- 21,000 a year are needed.
- Joins the output of a robot's joint drive to the next limb, whose two half shells close round it from opposite sides.
- Datum: the drive's output face, 43 mm across. The drive's fixed housing lies 2.5 mm behind it and must not be touched.
- Output: six M4 threads on a 30 mm circle at 0, 60, 120° and so on; two 5 mm dowels on the same circle at 30 and 210°, standing out 3.2 mm with 0.3 mm chamfers.
- Limb: a pocket of 52 mm bore and 13 mm depth with two flat floors, each 22 mm from the axis, at 0 and 180°. Each half brings two M4 screws square to its floor, 8.5 mm above the datum and 9 mm either side of the axis.
- A cable bundle of up to 5.5 mm comes out on the axis.
- Peak torque 60 N m, both ways; up to 490 N along the axis when the robot lands.

Torque comes in through the dowels and leaves through the flats. At 60 N m each dowel carries 60 / 0.030 = 2 kN on 5 × 2.9 mm, about 140 MPa, which 6061-T6 bears. Its shape is round but for two flats, so it is turned from bar and then milled.

The body is 52 across with flats 44 apart, to fill the limb's pocket. The flats take the torque, so the four M4 screws mainly hold the halves on. Their threads are 9 mm deep.

A recess of 43.04 centres the coupler on the output. Its skirt ends 2 mm behind the datum, 0.5 clear of the housing.

The output screws sit on a floor 3.5 mm thick, in counterbores of 7.5. A cup of 19.4 between them lightens the middle, and a 13 mm bore gives the cable room to leave. The dowel holes are reamed, as any play there would be felt at the limb's end.

CAD program (CadQuery, mm):

```python
"""Large coupler."""

import cadquery as cq

flange, circle, screw, dowel, coupler, flats = 43, 30, 4, 5, 52, 44
PAD = 3.5
COUPLER_HIGH, COUPLER_SCREW_Z = 13, 8.5
DOWEL_OUT = 3.2
SLIP = 0.04
CLEAR = {2: 2.2, 3: 3.4, 4: 4.5}
PITCH = {2: 0.4, 3: 0.5, 4: 0.7, 5: 0.8, 6: 1}


def tapped_hole(x, d, depth):
    """A tapped hole's cutter, from x towards the z axis; it ends in the drill's point."""
    core = (d - PITCH[d]) / 2
    bottom = depth + 2 * PITCH[d]
    profile = [(0, -1.5), (d / 2, -1.5), (d / 2, depth), (core, depth), (core, bottom), (0, bottom + 0.6 * core)]
    return (
        cq.Workplane("XY")
        .polyline([(x - z, r) for r, z in profile])
        .close()
        .revolve(360, (0, 0, 0), (1, 0, 0))
    )


r, cup, pilot, head = coupler / 2, circle / 2 - screw - 1, (flange + SLIP) / 2, 1.5 * screw + 1.5
outer = [(r - 0.5, COUPLER_HIGH), (r, COUPLER_HIGH - 0.5), (r, -1.5), (r - 0.5, -2)]
inner = [(cup + 0.3, COUPLER_HIGH), (cup - 0.3, COUPLER_HIGH - 0.6), (cup - 0.3, PAD), (6.5, PAD - 0.8), (6.5, 0), (pilot, 0), (pilot, -1.7), (pilot + 0.3, -2)]

two_flats = (
    cq.Workplane("XY", origin=(0, 0, 0.5))
    .pushPoints([(flats / 2 + 10, 0), (-flats / 2 - 10, 0)])
    .rect(20, 80)
    .extrude(COUPLER_HIGH + 0.5)
)

result = (
    cq.Workplane("XZ")
    .polyline([*outer, *inner[::-1]])
    .close()
    .revolve(360, (0, 0, 0), (0, 1, 0))
    .cut(two_flats)
    # output screws
    .copyWorkplane(cq.Workplane("XY", origin=(0, 0, COUPLER_HIGH)))
    .polarArray(circle / 2, 0, 360, 6)
    .cboreHole(CLEAR[screw], head, COUPLER_HIGH - PAD)
    # output dowels
    .copyWorkplane(cq.Workplane("XY"))
    .polarArray(circle / 2, 30, 360, 2)
    .circle(dowel / 2)
    .cutBlind(DOWEL_OUT + 0.3)
)

# coupler screws
for y in (circle / 4 + 1.5, -circle / 4 - 1.5):
    hole = tapped_hole(flats / 2, 4, 9).translate((0, y, COUPLER_SCREW_Z))
    result = result.cut(hole).cut(hole.mirror("YZ"))
```
